Each arm of a swimming robot hangs on a lever that a push rod swings from −21 to +23°. Origin at the pivot, x outward, z noseward, all in the lever's plane.

- Pivot: 2 mm pin in a slot 6.2 mm wide. A sheave, 8 mm across and 2.8 mm wide, turns on the same pin.
- Rod: 2.4 mm thick, 7.2 mm eye, 3.9 mm pin at (22, −6.5); up to 20 N.
- Arm: 2 mm pin at (26.5, 4.5), in a pocket 6.4 mm wide. Straight, it points 60° above x and must stop there, against an end face 3.9 mm behind its pin and up to 9.6 mm above it. It folds 100° tailward, until a web in its pocket, 3.3 mm ahead of its pin and reaching 5 mm below it, stops on the lever. A rubber band's hitch round that web, 2.6 mm wide and 0.9 mm thick, then needs room beneath the arm's root.
- Two 0.9 mm tendons leave the sheave and enter the arm 7.5 mm above its pin, 3.2 mm apart.

Immersed in glycerine; twelve a year.

Three pins and a stop lie in one plane, so the lever is a flat profile 5.6 mm wide, which leaves 0.3 mm a side in the slot. I print it in ABS on its side, with support, since the tab stands out 1 mm a side: the layers then follow the bar, and the eyes are cut to size afterwards.

The bar is 4.2 mm deep. Even if all 20 N crossed it, the moment 18 mm from the pivot would be 360 N mm, or 360 / 16.5 = 22 MPa, about half of what ABS bears.

The hub is forked round the sheave with 0.3 mm a side, leaving cheeks of 1.1 mm. A second fork, 3 mm wide, takes the rod. It runs on under the neck as a recess 1.2 mm deep, the room for the band's hitch.

At the 60° kink stands a tab 2 mm thick. The arm's end face butts on it when straight, as both lie 3.9 mm behind the arm's pin: with the tab 0.2 mm further back, the arm would stop 0.2 / 9.6 rad = 1.2° late.

Two 2 mm holes in the tab guide the tendons, which turn by some 60° over the upper edges of the inner mouths. Sharp edges would wear them, so these mouths are rounded to 0.5 mm, which leaves 0.2 mm between the two.

CAD program (FreeCAD, mm):

```python
"""Root lever. The origin is the pivot; the bar runs along x."""

import math
import FreeCAD as App
import Part
from FreeCAD import Vector

PIN_FREE = 2.2
LEAD_IN = 0.3  # chamfer at the mouths of bores, and spare room in the forks
FORK_W = 5.6
FORK_GAP = 3
EYE_D = 8.4
SHEAVE_D, SHEAVE_W, SHEAVE_PLAY = 8, 2.8, 0.3  # on the pivot, in the lever's forked hub; the tendons run over it
LEVER_W, LEVER_H, LEVER_HUB = FORK_W, 4.2, 4.8
LEVER_EYE, LEVER_ROOT, KINK = (22, -6.5), (26.5, 4.5), 60  # from the pivot, along and above the bar
LEVER_TAB_W = 7.6
NECK, NECK_L = 4.8, 6.8  # the first segment's web meets its underside at the root's full bend
HITCH_H, HITCH_L = 1.2, 4  # room there for the band's hitch
COUPLER_EYE = 7.2
PEG_HOLE = 4
SEG_L = 16.8
SEG_PINS = 9  # pin spacing in the arm's segments
POCKET_TOP = 3.2
LINK_W = 5.8
LINK_D = 5
TAB_T = 2
TAB_TOP = 9.6
GUIDE_D, GUIDE_Y, GUIDE_Z = 2, 1.6, 7.5
GUIDE_ROUND = 0.5  # at the guides' inner mouths, over which the tendons turn


def ahead(start, length, degrees):
    """The point that lies so far from start, in that direction."""
    return start[0] + length * math.cos(math.radians(degrees)), start[1] + length * math.sin(math.radians(degrees))


def mouth(d, centre, out):
    """The lead-in of a hole whose mouth is at centre and looks out."""
    return Part.makeCone(d / 2 - LEAD_IN, d / 2 + LEAD_IN, 2 * LEAD_IN, centre - out * (2 * LEAD_IN), out)


def plate(points, width):
    """A plate with this outline in x and z, centred on y = 0."""
    corners = [Vector(x, -width / 2, z) for x, z in points]
    return Part.Face(Part.makePolygon(corners + corners[:1])).extrude(Vector(0, width, 0))


def disc(centre, d, width):
    """A cylinder along y, centred on y = 0."""
    return Part.makeCylinder(d / 2, width, Vector(centre[0], -width / 2, centre[1]), Vector(0, 1, 0))


FACE = (SEG_L - SEG_PINS) / 2  # from the arm's pin back to its end face, which stops on the tab
TAB_FOOT = ahead(LEVER_ROOT, -FACE, KINK)
LEVER_TAB = App.Placement(Vector(TAB_FOOT[0], 0, TAB_FOOT[1]), App.Rotation(Vector(0, 1, 0), -KINK))

chin = ahead(LEVER_ROOT, NECK / 2, KINK - 90)
heel = ahead(chin, -NECK_L, KINK)
sill = ahead(TAB_FOOT, GUIDE_Z - GUIDE_D / 2 - GUIDE_ROUND - LEAD_IN, KINK + 90)  # just under the tendon guides' rounded mouths
knee = ahead(sill, (LEVER_H / 2 - sill[1]) / math.sin(math.radians(KINK)), KINK)
throat = LEVER_EYE[0] - COUPLER_EYE / 2
bar = plate([(0, -LEVER_H / 2), (throat, -LEVER_H / 2), (throat, LEVER_EYE[1]), (heel[0], LEVER_EYE[1]), heel, TAB_FOOT, sill, knee, (0, LEVER_H / 2)], LEVER_W)
neck = plate([heel, chin, ahead(chin, NECK, KINK + 90), ahead(heel, NECK, KINK + 90)], LEVER_W)

# tendon guide and straight stop
tab = Part.makeBox(TAB_T, LEVER_TAB_W, TAB_TOP - POCKET_TOP, Vector(-TAB_T, -LEVER_TAB_W / 2, POCKET_TOP))
for side in (-1, 1):
    tab = tab.cut(Part.makeCylinder(GUIDE_D / 2, TAB_T, Vector(-TAB_T, side * GUIDE_Y, GUIDE_Z), Vector(1, 0, 0)))
    tab = tab.cut(mouth(GUIDE_D, Vector(0, side * GUIDE_Y, GUIDE_Z), Vector(1, 0, 0)))
guide_rims = [e for e in tab.Edges if isinstance(e.Curve, Part.Circle) and abs(e.CenterOfMass.x + TAB_T) < 0.01]
tab = tab.makeFillet(GUIDE_ROUND, guide_rims)  # the two inner mouths
tab = tab.transformed(LEVER_TAB.toMatrix())

lever = bar.multiFuse([
    disc((0, 0), LEVER_HUB, LEVER_W),
    disc(LEVER_EYE, EYE_D, LEVER_W),
    neck,
    disc(LEVER_ROOT, LINK_D, LINK_W),  # eye for the first segment
    tab,
]).removeSplitter()

# fork for the coupler, which runs on under the neck as room for the band's hitch
hitch = [ahead(ahead(heel, u * HITCH_L, KINK), v * HITCH_H, KINK + 90) for u, v in ((-1, -1), (1, -1), (1, 1), (-1, 1))]
lever = lever.cut(plate(hitch, FORK_GAP))
fork_top = LEVER_EYE[1] + COUPLER_EYE / 2 + LEAD_IN
lever = lever.cut(Part.makeBox(2 * EYE_D, FORK_GAP, 2 * EYE_D, Vector(LEVER_EYE[0] - EYE_D, -FORK_GAP / 2, fork_top - 2 * EYE_D)))

for (x, z), d, width in ((0, 0), PIN_FREE, LEVER_W), (LEVER_EYE, PEG_HOLE, LEVER_W), (LEVER_ROOT, PIN_FREE, LINK_W):
    lever = lever.cut(disc((x, z), d, 2 * width))
    for side in (-1, 1):
        lever = lever.cut(mouth(d, Vector(x, side * width / 2, z), Vector(0, side, 0)))

# fork for the sheave
lever = lever.cut(disc((0, 0), SHEAVE_D + 2 * (SHEAVE_PLAY + LEAD_IN), SHEAVE_W + 2 * SHEAVE_PLAY))

result = lever.removeSplitter()
Part.show(result)
```
